A robot's wrist head has a greased gear case that needs a removable lid. The case's milled rim is an oval of two half circles, 110 mm across and 74 mm apart, with an 11 mm wall and twelve M4 threads, 10 mm deep, along the wall's middle: five on each half circle, 45 degrees apart from end to end, and one midway along each straight. A 0.5 mm gasket lies on it. The tallest screw head inside ends only 0.2 mm below the rim. Outside, wet wheels pass close by and may knock the lid, and its weight rides at the far end of the arm. Make 300 a year.

With 0.2 mm to the rim and 0.5 mm of gasket, a screw head comes within 0.7 mm of the lid. Its inside therefore has to be plain: no ribs and no locating rim.

A flat plate does the whole job. I cut it by laser from aluminium 6061-T6, which keeps the end of the arm light, then tumble and paint it. No tooling is needed.

The outline repeats the case, 184 x 110 mm, so no edge stands out to catch a tire. Twelve 4.5 mm holes follow the middle of the wall.

The plate is 4 mm thick. It must press the gasket between screws 37 to 38 mm apart and take knocks over an opening 88 mm wide. An M4 x 12 screw still has 7.5 mm of thread below it.

The model, in FreeCAD:

```python
"""Oval cover. The origin is on the axis of one half circle, 106 mm below the case's rim; +Y points out of the case."""

import FreeCAD as App
import Part
from FreeCAD import Vector
from math import cos, radians, sin


def polar(radius, angle, centre=(0, 0)):
    return centre[0] + radius * cos(radians(angle)), centre[1] + radius * sin(radians(angle))


CLEAR = {3: 3.4, 4: 4.5, 5: 5.5, 6: 6.6, 8: 9, 10: 11, 12: 13.5, 16: 17.5, 20: 22}
CHEEK_LEFT = 106
OVAL_SPAN, OVAL_WIDTH, OVAL_WALL = 74, 110, 11
OVAL_SCREWS = [polar((OVAL_WIDTH - OVAL_WALL) / 2, a, (x, 0)) for x, angles in ((OVAL_SPAN, range(-90, 91, 45)), (0, range(90, 271, 45)), (OVAL_SPAN / 2, (-90, 90))) for a in angles]
GASKET, OVAL_COVER = 0.5, 4

level = CHEEK_LEFT + GASKET
r = OVAL_WIDTH / 2

a = Vector(0, level, -r)
b = Vector(OVAL_SPAN, level, -r)
c = Vector(OVAL_SPAN, level, r)
d = Vector(0, level, r)
outline = Part.Wire([
    Part.LineSegment(a, b).toShape(),
    Part.Arc(b, Vector(OVAL_SPAN + r, level, 0), c).toShape(),
    Part.LineSegment(c, d).toShape(),
    Part.Arc(d, Vector(-r, level, 0), a).toShape(),
])
cover = Part.Face(outline).extrude(Vector(0, OVAL_COVER, 0))

holes = [Part.makeCylinder(CLEAR[4] / 2, OVAL_COVER + 2, Vector(x, level - 1, z), Vector(0, 1, 0)) for x, z in OVAL_SCREWS]

result = cover.cut(holes)
Part.show(result)
```
